- Carries one hydraulic quick coupling on the outside of a steel rib under a skip.
- Datum: the rib's outer face, a 10 mm plate. Its lower edge is 1 to 2 mm below the tab's underside.
- With the skip level, the nearest plate at the height of the socket's sleeve is a cheek of the carrier that the skip hinges on. Its outer face is 15 mm behind the datum.
- The coupling is a bulkhead type with an M18 × 1.5 thread 20 mm long, a 24 mm hexagon and a lock nut 6 mm thick. Its socket is 26 mm across and points down.
- Fingers must get round the socket to pull its sleeve.
- Load: 500 N along the coupling when someone pushes or tugs a hose.
- Oil, mud and rain.
- 300 pieces a year.

The coupling clamps itself with its own nut, so it needs only a flat plate with one hole. The tab is S355, laser cut and welded to the rib by one edge.

The hole's centre is 23 mm from the rib. With a 13 mm socket radius that leaves 10 mm beside the rib, too little for a finger, but the rib ends just below the tab and the sleeve hangs clear of it. The nearest plate there is the carrier's cheek, 23 + 15 - 13 = 25 mm from the socket, which lets a finger in, and the other sides are open. The hole is 18.5 mm, for the M18 thread. The tab is 34 wide, so the 24 mm hexagon, 27.7 over its corners, sits fully on it. The free corners are rounded to 12 mm.

At 5 mm thick, a 500 N push at 23 mm gives 11.5 N m at the weld. The section modulus there is 34 × 5² / 6 = 142 mm³, so the stress is about 81 MPa. The 20 mm thread still has ample length for the nut.

CAD program (build123d, mm):

```python
"""Coupling tab.

The origin is the hole's centre on the underside, where the coupling's hexagon bears. z is up, and the rib's outer face is at y = -23.
RIB_Y (the rib's inner face) and COUPLING_Y are distances from the skip's middle plane.
"""

import math
from build123d import *

CHEEK_T = 10
RIB_Y = 124
COUPLING_Y = 157
COUPLING_THREAD = 18
TAB_T = 5


def polar(centre, radius, angle):
    return (centre[0] + radius * math.cos(math.radians(angle)), centre[1] + radius * math.sin(math.radians(angle)))


def heading(a, b):
    return math.degrees(math.atan2(b[1] - a[1], b[0] - a[0]))


def toward(a, b, length):
    return polar(a, length, heading(a, b))


def contour(corners):
    """A closed outline of straight edges, with each corner rounded to its radius."""
    ends = []
    for before, corner, after in zip([corners[-1], *corners], corners, [*corners[1:], corners[0]]):
        radius, turn = corner[2] if len(corner) > 2 else 0, turn_at([before, corner, after], 1)
        setback = radius * math.tan(math.radians(abs(turn) / 2))
        ends.append((toward(corner, before, setback), toward(corner, after, setback), math.copysign(radius, -turn)))
    with BuildSketch() as face:
        with BuildLine():
            for (start, end, radius), (following, *_) in zip(ends, ends[1:] + ends[:1]):
                if radius:
                    RadiusArc(start, end, radius)
                Line(end, following)
        make_face()
    return face.sketch


def blank(outline, holes=(), windows=(), plane=Plane.XZ):
    """The sketch of a plate: its outline, less round holes (centre, diameter) and windows."""
    with BuildSketch(plane) as sketch:
        add(contour(outline))
        for window in windows:
            add(contour(window), mode=Mode.SUBTRACT)
        for centre, d in holes:
            with Locations(centre):
                Circle(d / 2, mode=Mode.SUBTRACT)
    return sketch.sketch


def turn_at(path, k):
    return (heading(path[k], path[k + 1]) - heading(path[k - 1], path[k]) + 180) % 360 - 180 if 0 < k < len(path) - 1 else 0


root = RIB_Y + CHEEK_T - COUPLING_Y
with BuildPart() as tab:
    extrude(blank([(-17, root), (17, root), (17, 17, 12), (-17, 17, 12)], [((0, 0), COUPLING_THREAD + 0.5)], plane=Plane.XY), amount=TAB_T)

result = tab.part
```
